Tyre for a 126 g toy that drives indoors and also lands on its wheels.
- The axle is 20 mm above the floor.
- Rim seat: 31.2 mm across and 3.4 mm wide, between two flanges 33 mm across. The outer flange is 2 mm thick, and its face is the wheel's outer face. The inner flange is 1 mm thick.
- The outer flange goes on after the tyre, and brings the outer 1.9 mm of the seat's width with it.
- Room inboard: up to 11 mm from the wheel's outer face, with the front wheels steering 20° each way.
- Loads: 0.3 N standing, 0.4 N of drive at the floor, and 30 N for a moment in a hard landing.
- It must grip smooth floors, not mark them, and add as little weight as possible.
- Quantity: 400,000 a year.

Foam suits a wheel that has to fly: it weighs little, grips a smooth floor and gives in a landing. A solid rubber tyre of this size would be several times heavier.

The axle height sets the diameter at 40 mm, which leaves 4.9 mm of foam over the seat and 3.5 mm over the flanges to squash. The width is 8 mm, inside the 11 mm of room, and covers both flanges so that no hard edge meets the floor.

The bore is 30.2 mm, 1 mm under the seat. The tyre is stretched on by about 3% and bonded with contact cement, so the drive does not turn it on the rim. Stretched, it measures about 40.9 mm across: the axle stands some 0.4 mm higher than 20 mm, alike at all four wheels, before the foam squashes. Recesses 33 mm across on both sides take the flanges, 2 mm deep outside and 2.6 mm inside, and leave a 3.4 mm band between them. The outer edges are rounded by 1.1 mm. It is pressed in a mould that parts round the tread.

The part in CadQuery (millimetres):

```python
"""Tyre."""

import cadquery as cq

AXLE_Z = 20
TYRE_D, TYRE_W, TYRE_EDGE = 2 * AXLE_Z, 8, 1.1
TYRE_STRETCH = 1  # its bore is so much under the rim
RING_D = 33
RING_T = 2
RIM_D, RIM_T, RIM_W = 31.2, 1, 6.4

tyre = (
    cq.Workplane("XY")
    .circle(TYRE_D / 2)
    .extrude(-TYRE_W)
    .edges("%CIRCLE")
    .fillet(TYRE_EDGE)
    .faces(">Z")
    .workplane(origin=(0, 0, 0))
    .hole(RIM_D - TYRE_STRETCH)
    .faces(">Z")
    .workplane(origin=(0, 0, 0))
    .hole(RING_D, RING_T)
)
tyre = tyre.cut(
    cq.Workplane("XY")
    .workplane(offset=RIM_T - RIM_W)
    .circle(RING_D / 2)
    .extrude(-TYRE_W)
)

result = tyre
```
